Design the lower half of a cargo drone's hull: a weather cover to IP55 that carries no flight load, 300 a year, used in sun and frost. Measure x rearward from the middle and z up from the underside.

An aluminium deck lies 4.5 mm above the underside and holds it by M3 screws at x -150, -28 and 262, y ±56. Leg clamps of 42 x 14 mm pass through at x ±196, y ±46. The upper half meets it at z 162, on a plane falling 1.5 degrees toward the nose. Each side has two arm hinges, 105 x 50 mm, tilted 5.5 degrees, which reach 75 mm toward the hull's ends from their pins at (-222, 126) and (222, 37). The front arms' latches reach 13 mm farther forward than their hinges. Vents need 90 x 35 mm at (-132, 131) and (276, 135), and 56 x 46 mm at (60, 132). A 117 mm wide intake panel closes the chin. Five 16 mm sensors look out of nose and tail. A radar on each flank needs an 8 mm hole for its lead at (-58, 47). The left flank, at negative y, also takes a service port of 8 x 18 mm at (112, 27), a status lamp's lead through 8 x 4 mm at (-148, 37) and a 4 mm breather at (13, 57). A whip antenna's 6 mm stem passes the floor at x -100, y -26. The frame inside reaches from x -338 to 303.

A large cover with many openings and a sealing edge suits injection moulding, and ASA stands sunlight. The wall is 2.5 mm.

The flanks lean out by 3 degrees, the tail by 2.5 and the nose by 6, so the core leaves upward. Side slides form the hinge and vent windows. The front hinge window runs up through the top edge.

Six pads rise from the floor to the deck. ASA expands about 67 millionths per kelvin more than aluminium: over the 290 mm between the middle and rear screws, 30 K makes 0.6 mm. So only the middle pair has round holes. The others are slots, 4.6 mm long at their narrow end, which give an M3 screw 0.8 mm each way.

The leg openings are 44 x 15 mm, which leaves 0.5 mm of play at the clamps' sides and 1 mm at each end. Lengthwise 0.5 mm would be too little: the rear ones end 246 mm from the middle screws, where 30 K of cooling draws their edge 0.5 mm forward, onto the clamp, and nothing would be left for scatter in moulding. With 1 mm, 0.5 mm is left for it. Two 4 mm drains let out water that gets in. The sensor holes sit on slanting faces, so they are drilled after moulding.

The part in CadQuery (millimetres):

```python
"""Lower shell."""

import math
import cadquery as cq

FRONT, REAR, LEFT, RIGHT = -1, 1, -1, 1
BOTH = (-1, 1)
DRAFT = 1
CLEAR = {3: 3.4, 4: 4.5, 5: 5.5}  # clearance holes, by thread
WALL, HULL_WALL = 2, 2.5
SEAM_Z, SEAM_SLOPE = 162, 1.5  # the seam between the shells falls toward the nose
ROOF_Z = 201
FLANK_Y, FLANK_LEAN = 92.5, 3  # half width at the belly
HULL_RADIUS, BEAK_RADIUS = 12, 8
CHIN_FOOT, CHIN_HEAD, CHEEK_X = (-228, 56, 0), (-298, 68, 100), -192
TAIL, TAIL_CHEEK_X, TAIL_LEAN = (355, 62), 333, 2.5
TAIL_RISE = (305, 350, 32)  # the belly rises from the first x to this height at the second
NOSE, NOSE_CORNER, SHOULDER, SHOULDER_END, WAIST = (-397, 62), (-372, 88), (-305, 116), (-255, 116), (-188, 100.5)
BEAK_Z, BEAK_RISE, NOSE_LEAN = 88, (-285, 104), 6
SILL_Z, SILL_KNEE = (95.5, 92, 95), -68  # the sill of a front hinge's window dips under the clevis and stays above the beak's rising floor
RIM = (NOSE, NOSE_CORNER, SHOULDER, SHOULDER_END, WAIST, (TAIL_CHEEK_X, 101.5), TAIL)
BELLY_SCREWS, BELLY_SCREW_Y, BELLY_PAD, BELLY_SLOT = (-150, -28, 262), 56, 9, (4.8, 3.6)
LENS_D, LENS_Z, TAIL_LENS_Y, TAIL_LENS_Z = 16, 126, 38, 148
WHIP, WHIP_AT = (6, 3, 26), (-100, -26)  # stem, rod and its length
RANGER_X = -340  # downward range finder
CHIN_WINDOW = ((36, 14), (54, 48), (55, 80))  # half width and height of its corners
BREATHER, BREATHER_AT = (4, 6, 1), (13, 57)  # hole, head and its height
FRONT_VENT_AT = (-132, 131)
MIDDLE_VENT_AT = (60, 132)
REAR_VENT_AT = (276, 135)
VENT_WINDOW = (90, 35)
GRILLE_WINDOW = (56, 46)
DRAINS, DRAIN_D = (-212, 300), 4
RADAR_LEAD = (-58, 47)
PORT_AT = (112, 27)
PORT_WINDOW = (8, 18)
STATUS_AT = (-148, 37)
LEAD_HOLE = 8
BEAM_Y = 84
DECK_Z = 4.5
PIVOT_X, PIVOT_Y, HINGE_Z, HINGE_PITCH = 222, 114, {FRONT: 126, REAR: 37}, 5.5
CLEVIS_ENDS = (-75, 30)
JAW_GAP = 40.5
JAW_T = 4.75
CLEVIS_HEIGHT = JAW_GAP + 2 * JAW_T
LATCH_REACH = (13, -19)
HOOP_X = 196
LEG_CLAMP = (42, 14)
LEG_PLAY = (1, 0.5)  # at a clamp's ends, where the shell shrinks and grows past it, and at its sides
LEG_CLAMP_Y = 46


def sin(degrees):
    return math.sin(math.radians(degrees))


def cos(degrees):
    return math.cos(math.radians(degrees))


def tan(degrees):
    return math.tan(math.radians(degrees))


def turned(x, y, degrees):
    return x * cos(degrees) - y * sin(degrees), x * sin(degrees) + y * cos(degrees)


def pad(size, radius, grow=0):
    """A rectangle with round corners, grown all round."""
    return cq.Sketch().rect(size[0] + 2 * grow, size[1] + 2 * grow).vertices().fillet(radius + grow)


def drafted(size, radius, at, z0, z1, draft=DRAFT):
    """A block with round corners that has its size at z0 and narrows toward z1."""
    end = pad(size, radius, -abs(z1 - z0) * tan(draft)).moved(cq.Location(cq.Vector(0, 0, z1 - z0)))
    return cq.Workplane("XY", origin=(*at, z0)).placeSketch(pad(size, radius), end).loft(ruled=True)


def cone(d, z0, z1, at, draft=DRAFT):
    """A boss or core pin of diameter d at z0, which widens toward z1."""
    height = abs(z1 - z0)
    return cq.Solid.makeCone(d / 2, d / 2 + height * tan(draft), height, cq.Vector(*at, z0), cq.Vector(0, 0, z1 - z0))


def beyond(point, normal, inset=0):
    """All that lies in front of a facet."""
    return cq.Workplane(cq.Plane(origin=point, normal=normal)).workplane(offset=-inset).rect(4000, 4000).extrude(2000)


def faceted(facets, radius, inset=0):
    """The body that lies behind all the facets (point, outward normal), with its edges rounded."""
    body = cq.Workplane("XY").box(1200, 600, 600)
    for point, normal in facets:
        body = body.cut(beyond(point, normal, inset))
    return body.edges().fillet(radius - inset)


def paired(*facets):
    return [((p[0], side * p[1], p[2]), (n[0], side * n[1], n[2])) for p, n in facets for side in BOTH]


SEAM = ((0, 0, SEAM_Z), (-sin(SEAM_SLOPE), 0, cos(SEAM_SLOPE)))
CHIN = ((CHIN_FOOT[0], 0, 0), (-CHIN_HEAD[2], 0, CHIN_HEAD[0] - CHIN_FOOT[0]))
BEAK_UNDERSIDE = ((BEAK_RISE[0], 0, BEAK_Z), (BEAK_Z - BEAK_RISE[1], 0, NOSE[0] - BEAK_RISE[0]))


def rim_facet(a, b, lean):
    """The wall that hangs from the seam between two corners of the rim, leaning in by so many degrees."""
    a, b = (cq.Vector(x, y, SEAM_Z + x * tan(SEAM_SLOPE)) for x, y in (a, b))
    out = cq.Vector(a.y - b.y, b.x - a.x, 0).normalized()
    return ((a + b) * 0.5).toTuple(), (out * cos(lean) - cq.Vector(0, 0, sin(lean))).toTuple()


NOSE_FACET = rim_facet((NOSE[0], -NOSE[1]), NOSE, NOSE_LEAN)
LENS_FACET = rim_facet(NOSE, NOSE_CORNER, NOSE_LEAN)
TAIL_FACET = rim_facet(TAIL, (TAIL[0], -TAIL[1]), TAIL_LEAN)


def on_facet(facet, z, y=None):
    """The plane of a wall at a height, with its normal outward and its x level."""
    point, normal = cq.Vector(facet[0]), cq.Vector(facet[1])
    level = cq.Vector(0, 0, 1).cross(normal).normalized()
    uphill = normal.cross(level)
    point = point + uphill * ((z - point.z) / uphill.z)
    return cq.Plane(point if y is None else cq.Vector(point.x, y, z), level, normal)


def flank(side, at):
    return cq.Plane((at[0], side * (FLANK_Y + at[1] * tan(FLANK_LEAN)), at[1]), (-side, 0, 0), (0, side * cos(FLANK_LEAN), -sin(FLANK_LEAN)))


LENS_SEATS = [on_facet(facet, LENS_Z) for facet in paired(LENS_FACET)] + [on_facet(TAIL_FACET, TAIL_LENS_Z, side * TAIL_LENS_Y) for side in BOTH]
RANGER_SEAT = cq.Plane((RANGER_X, 0, BEAK_Z + (BEAK_RISE[1] - BEAK_Z) * (RANGER_X - BEAK_RISE[0]) / (NOSE[0] - BEAK_RISE[0])), (0, 1, 0), BEAK_UNDERSIDE[1])
LEG_CLAMPS = [(end * HOOP_X, side * LEG_CLAMP_Y) for end in BOTH for side in BOTH]
BELLY_POINTS = [(x, side * BELLY_SCREW_Y) for x in BELLY_SCREWS for side in BOTH]


def lower_skin(inset):
    """Hull and beak as one body, which runs on past the seam."""
    foot, head, cheek = cq.Vector(CHIN_FOOT), cq.Vector(CHIN_HEAD), cq.Vector(CHEEK_X, FLANK_Y, 0)
    hull = [((0, 0, 0), (0, 0, -1)), ((0, 0, ROOF_Z), (0, 0, 1)), CHIN, TAIL_FACET, ((TAIL_RISE[0], 0, 0), (TAIL_RISE[2], 0, TAIL_RISE[0] - TAIL_RISE[1]))]
    hull += paired(((0, FLANK_Y, 0), (0, cos(FLANK_LEAN), -sin(FLANK_LEAN))), (CHIN_FOOT, (head - foot).cross(cheek - foot).toTuple()), rim_facet(*RIM[-2:], TAIL_LEAN))
    beak = [((0, 0, BEAK_Z), (0, 0, -1)), BEAK_UNDERSIDE, ((0, 0, ROOF_Z - HULL_RADIUS), (0, 0, 1)), NOSE_FACET, ((WAIST[0] + 3 * HULL_RADIUS, 0, 0), (1, 0, 0))]
    beak += paired(LENS_FACET, *(rim_facet(a, b, FLANK_LEAN) for a, b in zip(RIM[1:4], RIM[2:5])))
    return faceted(hull, HULL_RADIUS, inset).union(faceted(beak, BEAK_RADIUS, inset))


def flank_cores(side):
    """The slide's cores; the front hinge's, which passes the wall at a slant, has draft."""
    beam = cq.Workplane("XZ", origin=(0, -BEAM_Y, 0))
    depth = PIVOT_Y / 2

    def window(size, radius, *at):
        return beam.pushPoints(at).rect(*size).extrude(depth).edges("|Y").fillet(radius)

    span = (CLEVIS_ENDS[0] - LATCH_REACH[0] - 1, CLEVIS_ENDS[1] + 1)
    low, high = -CLEVIS_HEIGHT / 2 - 1, CLEVIS_HEIGHT / 2 + 1
    front = [(-PIVOT_X + x, z) for x, z in (*zip((span[0], SILL_KNEE, span[1] + 2), SILL_Z), (span[1] + 2, ROOF_Z), (span[0], ROOF_Z))]
    rear = [turned(-x, z, HINGE_PITCH) for x, z in ((span[1], low), (CLEVIS_ENDS[0] - 2, low), (CLEVIS_ENDS[0] - 2, high), (span[1], high))]
    rear = [(PIVOT_X + x, HINGE_Z[REAR] + z) for x, z in rear]
    cores = (
        beam.placeSketch(cq.Sketch().polygon([*front, front[0]]).vertices().fillet(2))
        .extrude(depth, taper=-DRAFT)
        .union(beam.polyline(rear).close().extrude(depth).edges("|Y").fillet(2))
        .union(window(GRILLE_WINDOW, 4, MIDDLE_VENT_AT))
        .union(window((LEAD_HOLE, LEAD_HOLE), 3, RADAR_LEAD))
        .union(window(VENT_WINDOW, 4, FRONT_VENT_AT, REAR_VENT_AT))
    )
    if side == RIGHT:
        return cores.mirror("XZ")
    return cores.union(window(PORT_WINDOW, 2, PORT_AT)).union(window((LEAD_HOLE, LEAD_HOLE / 2), 1.5, STATUS_AT))


def chin_window():
    return (
        cq.Workplane("YZ", origin=(CHIN_FOOT[0], 0, 0))
        .polyline([*CHIN_WINDOW, *((-y, z) for y, z in CHIN_WINDOW[::-1])])
        .close()
        .extrude(CHIN_HEAD[0] - CHIN_FOOT[0])
        .edges("|X")
        .fillet(5)
    )


def lower_moulding():
    shell = (
        lower_skin(0)
        .cut(lower_skin(HULL_WALL))
        .cut(beyond(*SEAM))
        .cut(flank_cores(LEFT))
        .cut(flank_cores(RIGHT))
        .cut(chin_window())
    )
    for x, y in BELLY_POINTS:  # pads that bear on the deck; the middle pair locates the shell, the others are slotted for its shrinkage
        shell = shell.union(cq.Workplane(obj=cone(BELLY_PAD, DECK_Z, WALL / 2, (x, y), 5)))
        if x == BELLY_SCREWS[1]:
            shell = shell.cut(cone(CLEAR[3], DECK_Z + 1, -1, (x, y)))
        else:
            shell = shell.cut(drafted(BELLY_SLOT, CLEAR[3] / 2, (x, y), -1, DECK_Z + 1))
    shell = shell.cut(cone(WHIP[0] + 0.2, HULL_WALL, 0, WHIP_AT))
    for x in DRAINS:
        shell = shell.cut(cone(DRAIN_D, HULL_WALL, 0, (x, 0)))
    length, width = (size + 2 * play for size, play in zip(LEG_CLAMP, LEG_PLAY))
    return shell.cut(cq.Workplane("XY").pushPoints(LEG_CLAMPS).box(length, width, 2 * DECK_Z).edges("|Z").fillet(1))


shell = lower_moulding()
for seat in (*LENS_SEATS, RANGER_SEAT):
    shell = shell.cut(cq.Workplane(seat).cylinder(4 * WALL, LENS_D / 2 + 0.125))
shell = shell.cut(cq.Workplane(flank(LEFT, BREATHER_AT)).cylinder(4 * WALL, BREATHER[0] / 2))

result = shell
```
